We need the seal under the battery cover of a robot's connector box. The cover sits on a flat, painted aluminium wall. It measures 86 × 78 mm with 8 mm corner radii, and its rim is 2.5 mm wide.

Take the cover's centre as the datum, x along the 86 mm side:
- two M4 screws at x = ±34, y = 0 pull the cover down;
- the battery pack, 54 × 46 mm, stands on the wall with its centre at y = −9;
- a round socket flange, 17 mm across, stands on the wall at y = +24.

Pack and socket must both pass through the seal. The place sees workshop air, dust and splashed coolant, and the box should reach IP54. The cover comes off whenever the pack is changed, and the seal is then used again. 300 a year.

A flat gasket suits two flat faces and can be lifted off and laid back. I cut it by laser from 1.5 mm sheet, which needs no tool at 300 a year. The sheet must be NBR: EPDM stands up better to weather, but not to oil, and most coolants are emulsions of mineral oil, which would swell it.

The outline follows the cover, 86 × 78 mm with 8 mm corners, so the whole rim lands on rubber. One window of 55 × 68 mm clears both pack and socket: 0.5 mm on each side of the pack, and at least 1.5 mm at the ends. That leaves a land 5 mm wide at the ends, twice the width of the rim.

Along the sides the land is 15.5 mm wide and takes the two 4.5 mm screw holes, with 4.2 mm of rubber between hole and window. The screws should squeeze the sheet by about 0.3 mm, a fifth of its thickness.

The model, in CadQuery:

```python
"""Battery gasket."""

import cadquery as cq

CLEAR = {3: 3.4, 4: 4.5, 5: 5.5, 6: 6.6, 8: 9, 10: 11, 12: 13.5, 16: 17.5, 20: 22}

BATTERY_COVER = (86, 78, 45)
BATTERY_PACK = (54, 46, 17)
BATTERY_SCREWS = [(-34, 0), (34, 0)]
GASKET_T = 1.5

window = (
    cq.Workplane("XY")
    .rect(BATTERY_PACK[0] + 1, BATTERY_PACK[1] + 22)
    .extrude(GASKET_T)
    .edges("|Z")
    .fillet(2)
)

gasket = (
    cq.Workplane("XY")
    .rect(BATTERY_COVER[0], BATTERY_COVER[1])
    .extrude(GASKET_T)
    .edges("|Z")
    .fillet(8)
    .cut(window)
)

holes = (
    cq.Workplane("XY")
    .pushPoints(BATTERY_SCREWS)
    .circle(CLEAR[4] / 2)
    .extrude(GASKET_T)
)

result = gasket.cut(holes)
```
